The inner part of a telescopic mast must slide without turning. Two straight keys, opposite each other on the inside of the outer tube, do that. We need 120 a year.

Heights are from the piston's lower edge at its lowest position. The tube's bore is 54 mm. The acetal piston is 53.6 mm across and 37 long, and travels 400 mm. It has two slots 8.2 mm wide, whose floors lie 23.3 mm from the axis.

For each key the tube has a row of five 3.4 mm countersunk holes, the first at 18 mm and then every 100 mm. The M3 screws that go in there end 23.8 mm from the axis.

The lift screw tries to turn the piston with up to 1.1 N m. It runs dry, with some damp.

Acetal slides well on brass without grease, and brass doesn't rust in the damp. Drawn flat bar of 8 × 3 mm already has the right section and finish, so the key is only sawn to length and tapped.

It is 440 mm long, from 2 mm below the piston's lowest edge to 438 above. The piston's top reaches 437, so its whole length is guided at both ends of the travel.

In an 8.2 mm slot the key has 0.2 mm of play. It rests on the round bore by its two back edges, which puts its front 23.7 mm from the axis, 0.4 clear of the slot's floor. The M3 threads go right through, and the screws' tips stay just below that face.

If one key took all the torque, it would see 1.1 / 0.025 = 44 N. Over 37 × 2.8 mm that is 0.4 MPa.

The part in CadQuery (millimetres):

```python
"""Guide key. It stands on z = 0, which is 2 mm below the piston's lowest edge.
KEY_Z and KEY_SCREWS are heights from a point 82 mm below that edge."""

import cadquery as cq

KEY = (8, 3, 440)
KEY_Z = 80
KEY_SCREWS = range(100, 501, 100)

key = (
    cq.Workplane("XY")
    .box(*KEY, centered=(True, True, False))
    .copyWorkplane(cq.Workplane("XZ", origin=(0, -KEY[1] / 2, 0)))
    .pushPoints([(0, z - KEY_Z) for z in KEY_SCREWS])
    .hole(3)
)

result = key
```
